- Catches a cable chain on a robot's deck as the chest above drops by 400 mm, and carries a motor controller.
- Datum: a point on the deck; x forward, y left, z up.
- Chain: 56 wide, 35 high, bending both ways at a radius of 55. It lies between x = 2 and 58. Its fixed end has two M3 screws 24 apart, centred at (30, 70).
- Deck: M4 threads at (-38, 120), (-38, -120) and (40, -120); a 21 mm cable hole at (30, 117.5); an opening 118 x 132 round the datum, to be covered.
- A battery and a charger stand behind x = -74. Two hatches must lift out: one ends at x = -68, the other starts at x = 68.
- Controller: 150 g, two M3 screws 68 apart, on the forward side at y = 55, z = 185.
- Indoors; 50 a year.

Fifty plain tubs a year suit filament printing. PETG is tough enough for a chain that drops in all day. The tub prints standing on its floor, with upright walls and no supports.

The chain sets the inside. Its folds lie 110 mm apart, twice the bend radius, so three runs stack 35 + 220 = 255 mm high. On the 5 mm floor they end at 260, so the 258 mm walls hold all but the top 2 mm. Inside, the tub is 124 x 260 mm, which leaves 4 mm beside the chain at the front.

Outside it is 134 mm long, within the 136 between the two hatches. The floor covers the deck's opening.

Walls and floor are 5 mm thick, enough for 4 mm heat-set inserts for the controller and the chain's foot. A 20 mm hole in the floor takes a sleeve that also lines the deck's hole. Whether the chain folds neatly every time has to be tried.

The part in CadQuery (millimetres):

```python
"""Chain bin."""

import cadquery as cq

CLEARANCE = {2.5: 2.9, 3: 3.4, 4: 4.5, 5: 5.5, 6: 6.6, 8: 9}
BIN_X, BIN_L, BIN_W, BIN_H, BIN_WALL = -38, 134, 270, 258, 5
CHAIN_X = -8

BIN_HOLES = [(-38, y) for y in (-120, 120)] + [(40, -120)]
BIN_LEAD_Y = 117.5
CASES = {"Lift controller": (56, 66, 30)}

LIFT_CONTROLLER_PLACE = cq.Workplane("YZ", origin=(BIN_L / 2, 55, 185))
BIN_LEAD = (CHAIN_X - BIN_X, BIN_LEAD_Y)
CHAIN_FOOT_Y = 80
CHAIN_FOOT_HOLES = [(CHAIN_X - BIN_X + x, CHAIN_FOOT_Y - 10) for x in (-12, 12)]

floor = cq.Workplane("XY", origin=(0, 0, BIN_WALL))

cavity = (
    floor.rect(BIN_L - 2 * BIN_WALL, BIN_W - 2 * BIN_WALL)
    .extrude(BIN_H - BIN_WALL)
    .edges("|Z")
    .fillet(3)
)

tub = (
    cq.Workplane("XY")
    .rect(BIN_L, BIN_W)
    .extrude(BIN_H)
    .edges("|Z")
    .fillet(6)
    .cut(cavity)
    .copyWorkplane(floor)
    .pushPoints(BIN_HOLES)
    .hole(CLEARANCE[4], BIN_WALL)
    .copyWorkplane(floor)
    .pushPoints([BIN_LEAD])
    .hole(20, BIN_WALL)
    .copyWorkplane(LIFT_CONTROLLER_PLACE)
    .rarray(CASES["Lift controller"][0] + 12, 1, 2, 1)
    .hole(4, BIN_WALL)  # heat-set inserts M3
    .copyWorkplane(floor)
    .pushPoints(CHAIN_FOOT_HOLES)
    .hole(4, BIN_WALL)
)

result = tub
```
